- Cross bar of a drill-chuck key: a thumb pushes on it to tighten the chuck.
- Datum: the axis of the key's stem.
- Stem: 11.5 mm round, with a 4.6 mm hole straight through its axis. The bar goes in from one side and must then stay put, neither falling out nor sliding.
- A 100 N push near the bar's end must give at least 4.1 N m.
- Overall length: at most 80 mm.
- Carried loose in toolboxes, dropped, stored damp.
- 100,000 needed yearly, at low cost.

A plain rod does this job, so it is cut from 4.5 mm wire of 42CrMo4, bought already tempered to about 35 HRC. That is strong enough for the thumb and still soft enough to pinch.

The torque needs an arm of more than 41 mm to the middle of the thumb, and equal arms within 80 mm can't give it. The bar is therefore off centre: 47 mm on one side, 22 mm on the other, 69 mm in all. Pushed 44.75 mm out, it gives 4.5 N m.

Once through the stem it is pinched 7 mm to each side of the axis. The dies dent it 0.4 mm and raise wings 5 mm across, which can't pass the 4.6 mm hole. The dents have rounded corners, since bending peaks there: 3.8 N m / 7.8 mm³ = 490 MPa, against a yield of about 900 MPa. Both ends are chamfered 0.5 mm, and the bar is blackened.

The part in FreeCAD (millimetres):

```python
"""Key handle."""

import FreeCAD as App
import Part
from FreeCAD import Vector

EDGE = 0.5
HANDLE_D = 4.5
HANDLE_L = 69
LONG_ARM = 47
PINCH_AT, PINCH_L, PINCH_DEPTH, PINCH_ROUND, WING_T, WING_H = 7, 3, 0.4, 1, 1, 0.25
pinched = True

handle = Part.makeCylinder(HANDLE_D / 2, HANDLE_L, Vector(0, 0, LONG_ARM - HANDLE_L))
handle = handle.makeChamfer(EDGE, [e for e in handle.Edges if isinstance(e.Curve, Part.Circle)])
if pinched:
    # Rounded dies dent the rod's skin on each side of the shank, and raise wings that can't pass the hole
    die = Part.makeBox(2 * HANDLE_D, HANDLE_D, PINCH_L, Vector(-HANDLE_D, -HANDLE_D / 2, -PINCH_L / 2))
    die = die.makeFillet(PINCH_ROUND, [e for e in die.Edges if e.BoundBox.XLength > HANDLE_D])
    die_y = HANDLE_D - PINCH_DEPTH
    handle = handle.cut([die.translated(Vector(0, y, z)) for y in (-die_y, die_y) for z in (-PINCH_AT, PINCH_AT)])

    wing_w = HANDLE_D + 2 * WING_H
    wings = [
        Part.makeBox(WING_T, wing_w, PINCH_L, Vector(-WING_T / 2, -wing_w / 2, z - PINCH_L / 2))
        for z in (-PINCH_AT, PINCH_AT)
    ]
    handle = handle.fuse(wings).removeSplitter()

result = handle
Part.show(result)
```
